Two hand electrodes belong to a nineteenth-century style shock machine that is now only shown, never used on people. Each is a brass tube with a plug-in handle that also anchors the cord. 400 handles a year.

- Tube: 25 mm outside, 23 inside, 60 long. The handle closes one end.
- Cord: 2 mm, fabric covered, soldered inside the tube. It must leave through the handle's side, and a tug must not reach the solder. Its plug lets go at 4 N.
- The cord can carry pulses of 200 V, so the handle must insulate.
- Both electrodes lie side by side in a tray 101 mm long and 51 wide inside, with rounded corners, and the cord must find room beside the handle.
- The case and tray are varnished mahogany.

Mahogany matches the case, insulates, and turns easily. A 22.7 mm spigot, 12 long, glues into the tube, and a 25 mm collar continues the tube's outline.

The grip behind it is 18 mm thick, which leaves 3.5 mm beside it in the tray for the 2 mm cord. Handle and tube together are 93 mm long, so they fit the 101 mm tray clear of its corners. The grip's end, and its edge at the collar, are rounded by 3 mm.

The cord's tug is taken by a knot. An 8 mm bore runs from the spigot back to 20 mm from the grip's end, and a 2.5 mm hole leads out of it sideways at 23. The cord passes the hole, but a knot in it does not, so a 4 N pull ends there. Some 5 mm of wood stands round the bore. The handle is turned from both ends, drilled for the cord and varnished.

The model, in CadQuery:

```python
"""Electrode handle."""

import cadquery as cq

TUBE_D = 25
TUBE_WALL = 1
GRIP_D = 18
GRIP_L = 33
GRIP_SPIGOT = 12
KNOT_D, KNOT_Z, CORD_HOLE, CORD_Z = 8, 20, 2.5, 23  # the cord is knotted inside the handle and soldered inside the tube

handle = (
    cq.Workplane("XY")
    .circle(GRIP_D / 2)
    .extrude(GRIP_L - 4)
    .faces(">Z")
    .workplane()
    .circle(TUBE_D / 2)
    .extrude(4)
    .faces(">Z")
    .workplane()
    .circle((TUBE_D - 2 * TUBE_WALL - 0.3) / 2)
    .extrude(GRIP_SPIGOT)
)

# both round edges of the grip
handle = handle.edges(cq.selectors.RadiusNthSelector(0)).fillet(3)

handle = handle.faces(">Z").workplane().hole(KNOT_D, GRIP_L + GRIP_SPIGOT - KNOT_Z)

cord_hole = cq.Workplane("YZ", origin=(0, 0, CORD_Z)).circle(CORD_HOLE / 2).extrude(-GRIP_D)

result = handle.cut(cord_hole)
```
